- One of two landing skids of a drone that weighs 20 kg with payload. It is also the spring for normal landings.
- Middle: passes through a 32 mm wide tee with a 25.35 mm bore, which joins it to the leg.
- Ends: a foam bumper, 48 mm long, is stretched over each, and a cap is bonded into it. The bumpers' middles must be at least 1.1 m apart.
- Standing load: 49 N up at each bumper. Normal landing: about twice that.
- Under the standing load with payload, the skid should lie about straight, to keep the tee clear of the ground.
- Outdoors, on wet grass and paving. 200 a year.

The tee's bore sets a 25 mm tube. A straight one would bend upward at its ends under load and let the tee down, so I bend it the other way beforehand.

With a 2 mm wall and a length of 1,290 mm, the bumpers' middles are about 1.24 m apart. Each half is then a cantilever of about 605 mm from the tee: 49 N bends it by 5.2 mm (EI = 71.7 GPa x 9,628 mm⁴). One slight bend of 1,000 mm radius gives each half a droop of 0.6 degrees, or 6.4 mm at the bumper. The load takes most of that out.

The bend is 21 mm long and lies wholly inside the tee. Outside it both halves are straight, so the tee and bumpers slide on easily.

At twice the standing load the stress beside the tee is 98 N x 605 mm x 12.5 / 9,628 = 77 MPa. 7075-T6 springs back from far more, which leaves room for rough landings.

The part in CadQuery (millimetres):

```python
"""Skid tube. Lies along y, with one slight bend in the middle, inside the tee."""

import math
import cadquery as cq

SIDES = (1, -1)
TUBE_D = 25
SKID_LENGTH = 1290
SKID_WALL = 2
SKID_BOW, SKID_BOW_R = math.radians(0.6), 1000  # each half droops by this angle, and the craft's weight presses the skid straight
SKID_STRAIGHT = SKID_LENGTH / 2 - SKID_BOW_R * SKID_BOW
DROOP_Y, DROOP_Z = math.cos(SKID_BOW), -math.sin(SKID_BOW)  # direction of the straight half on the +y side

# where each straight half begins, and where it ends, as (y, z)
knees = [(side * SKID_BOW_R * math.sin(SKID_BOW), SKID_BOW_R * (math.cos(SKID_BOW) - 1)) for side in SIDES]
ends = [(y + side * SKID_STRAIGHT * DROOP_Y, z + SKID_STRAIGHT * DROOP_Z) for side, (y, z) in zip(SIDES, knees)]

path = (
    cq.Workplane("YZ")
    .moveTo(*ends[0])
    .lineTo(*knees[0])
    .threePointArc((0, 0), knees[1])
    .lineTo(*ends[1])
    .wire()
)
skid = (
    cq.Workplane(cq.Plane(origin=(0, *ends[0]), xDir=(1, 0, 0), normal=(0, -DROOP_Y, -DROOP_Z)))
    .circle(TUBE_D / 2)
    .circle(TUBE_D / 2 - SKID_WALL)
    .sweep(path)
)

result = skid
```
